A slow crank shaft leads one of the user's hands. This part holds the shaft's two bushes and passes their load into the frame. Positions count along the shaft from the middle of its worm wheel, toward the user.

- The wheel's face is at 7 mm.
- An aluminium yoke with a 19 mm bore lies from 30 to 42 mm. A steel crossbar with a 19 mm bore follows it, from 42 to 54.7 mm. The two must be centred on each other.
- The bushes are half-inch flanged ones: 15.08 mm seat, 20.6 mm flange, 1.2 mm thick, and 9.5 mm long with the flange. One has its flange toward the wheel, the other just in front of the crossbar.
- The worm, 21 mm across, runs 31.5 mm below the shaft.
- Loads: 1,110 N sideways at the wheel, and 22 N m of bending from the hand.
- Two per machine, 40 a year.

The bending decides the length: the further apart the bushes, the less each carries. I run the sleeve from 8.45 mm, just clear of the wheel, to the crossbar's front. The bushes' middles are then about 39 mm apart, and 22 N m loads each with about 560 N.

One sleeve through both frame parts also does the centring. It goes in from the wheel's side. A 20.6 mm shoulder, as wide as the bush's flange, stops against the yoke. The next 11 mm are 0.06 mm over the 19 mm bore and press into the aluminium; the rest is 0.04 mm under it and slips into the crossbar.

The wall is only about 2 mm, so I use steel, in a free-cutting grade that turns cleanly. Outside and bore come from one set-up and so run true. The seats are chamfered 0.8 mm to clear the bend under the bush flanges.

The part in CadQuery (millimetres):

```python
"""Shaft housing."""

import cadquery as cq

EDGE = 0.5  # lead-in chamfers
PINNED_PLAY = 0.25
SLIP = 0.04
BUSH_SEAT = 15.08
BUSH_FLANGE = 20.6
BUSH_T = 1.2
SEAT_EDGE = 0.8  # the seat's chamfer clears the bend under the flange
THRUST = BUSH_T + PINNED_PLAY  # from a bush's housing to what turns beside it
PLATE = 12.7  # the crossbar's thickness
GEAR_W = 14
BAR_X = 42
BAR_FRONT = BAR_X + PLATE
YOKE_X = 30
HOUSING_SEAT, HOUSING_PRESS, HOUSING_REAR = 19, 0.06, GEAR_W / 2 + THRUST


def step(d, z0, z1):
    """One diameter of a round piece."""
    return cq.Workplane("XY", origin=(0, 0, z0)).circle(d / 2).extrude(z1 - z0)


housing = (
    step(BUSH_FLANGE, HOUSING_REAR, YOKE_X)
    .union(step(HOUSING_SEAT + HOUSING_PRESS, YOKE_X, BAR_X - 1))  # pressed into the yoke
    .union(step(HOUSING_SEAT - SLIP, BAR_X - 1, BAR_FRONT))  # pilots in the crossbar
    .faces(">Z").edges().chamfer(EDGE)
    .cut(step(BUSH_SEAT, HOUSING_REAR, BAR_FRONT))
    .faces("<Z or >Z").edges(cq.selectors.RadiusNthSelector(0)).chamfer(SEAT_EDGE)
)

result = housing
```
